This wall closes the sides and back of an indoor transport robot, from a seam 128 mm above the floor up to the ABS deck piece, whose lower edge is at 413 mm and which it must join without a visible line; the body is a 286 mm radius circle with flats at ±270 mm, measured at 128 mm, and leans in by 1°. With y counted to the back from the axle's middle, it meets wheel-arch lips of 86 mm radius centred at y = 0, 68 mm high, a front cover whose edge slants from y = −105 mm at the bottom to −220 mm at the top, a rear panel of 197 × 247 mm centred 273 mm high, and above that a housing 85 mm wide that reaches the deck. Inside, on each side, an ABS strip 3 mm thick and 24 mm high is cemented over the joint with the deck piece, half of its height on either. The wall carries only itself and a 200 N knock, and 100 are made a year.

A wall that leans evenly and curves one way can be unrolled flat. I therefore cut it from 3 mm ABS sheet and bend it hot round a form. It keeps its full thickness everywhere, which a forming nearly 285 mm deep would not.

The gaps to the neighbours are about 1.5 mm: the arches are cut to a radius of 87.5 mm, the panel opening to 200 × 250 mm, and the notch for the housing to 88 mm. Notch and panel opening run into each other, so the upper edge is open at the back. Both lower front corners are rounded to 8 mm.

The upper edge stops at 412.9 mm, which leaves 0.1 mm for cement under the deck piece. The edge alone offers the cement a width of only 3 mm, so the strips inside, which lap the wall by 12 mm, hold the joint against a knock. All are ABS, so the joint can be sanded flush and painted over.

The part in CadQuery (millimetres):

```python
"""Side wall. Flat sheet, bent hot round a form, so that it keeps its whole thickness."""

import math
import cadquery as cq

RADIUS, HALF_WIDTH, CREASE_R = 286, 270, 25
BELT = 128
TOP = 435
SEAM = 1.5
WALL = 3
DRAFT = 1  # the walls above the belt lean in
BAY_W = 88
JOINT_Z = TOP - 22
CEMENT = 0.1
SPLIT_Y, SPLIT_LEAN = -228, 22  # the seam behind the front cover: where it crosses the deck, and its slant
TIP_R = 8
TYRE_D = 136
ARCH_R = 73
ARCH_LIP = 13
AXLE_Z = TYRE_D / 2
PANEL_W, PANEL_H, PANEL_R, PANEL_Z, PANEL_Y = 200, 250, 9, 273, 244  # the opening for the service panel in the back, and the panel's sunk face


def tan(angle):
    return math.tan(math.radians(angle))


def plan(inset=0):
    """The body's outline at the belt."""
    return (
        cq.Sketch()
        .circle(RADIUS - inset)
        .rect(2 * (HALF_WIDTH - inset), 4 * RADIUS, mode="i")
        .vertices()
        .fillet(CREASE_R - inset)
        .reset()
    )


def drum(trim=20):
    """The body above the belt as a plain solid. It runs on below the belt by trim."""
    low = BELT - trim
    return (
        cq.Workplane("XY", origin=(0, 0, low))
        .placeSketch(plan(-trim * tan(DRAFT)))
        .extrude(TOP + 20 - low, taper=DRAFT)
    )


def split_y(z):
    """The middle of the slanted seam at height z."""
    return SPLIT_Y + (TOP - z) * tan(SPLIT_LEAN)


def top_cover_side():
    """This wall from the side, in y and z, as a block across the whole body."""
    low, high, back = BELT + SEAM / 2, JOINT_Z - CEMENT, RADIUS + 10
    edge = lambda z: (split_y(z) + SEAM / 2, z)
    arch = (
        cq.Workplane("YZ")
        .center(0, AXLE_Z)
        .circle(ARCH_R + ARCH_LIP + SEAM)
        .extrude(RADIUS + 10, both=True)
    )
    return (
        cq.Workplane("YZ")
        .polyline([edge(low), (back, low), (back, high), edge(high)])
        .close()
        .extrude(RADIUS, both=True)
        .edges(cq.selectors.NearestToPointSelector((0, *edge(low))))
        .fillet(TIP_R)
        .cut(arch)
    )


def leaning(body):
    """The faces of a trimmed drum that belong to its wall."""
    faces = body.faces().filter(lambda f: abs(f.normalAt().z - math.sin(math.radians(DRAFT))) < 1e-3)
    return cq.Shell.makeShell(faces.vals())


def side_wall_face():
    bay = (
        cq.Workplane("XY")
        .box(BAY_W, RADIUS, BAY_W, centered=(True, False, True))
        .translate((0, PANEL_Y, TOP))
    )
    return leaning(drum().intersect(top_cover_side()).cut(bay))


panel_opening = (
    cq.Workplane("XY")
    .box(PANEL_W, RADIUS, PANEL_H, centered=(True, False, True))
    .edges("|Y")
    .fillet(PANEL_R)
    .translate((0, PANEL_Y, PANEL_Z))
)

wall = cq.Workplane(obj=cq.Face.thicken(side_wall_face(), -WALL))

result = wall.cut(panel_opening)
```
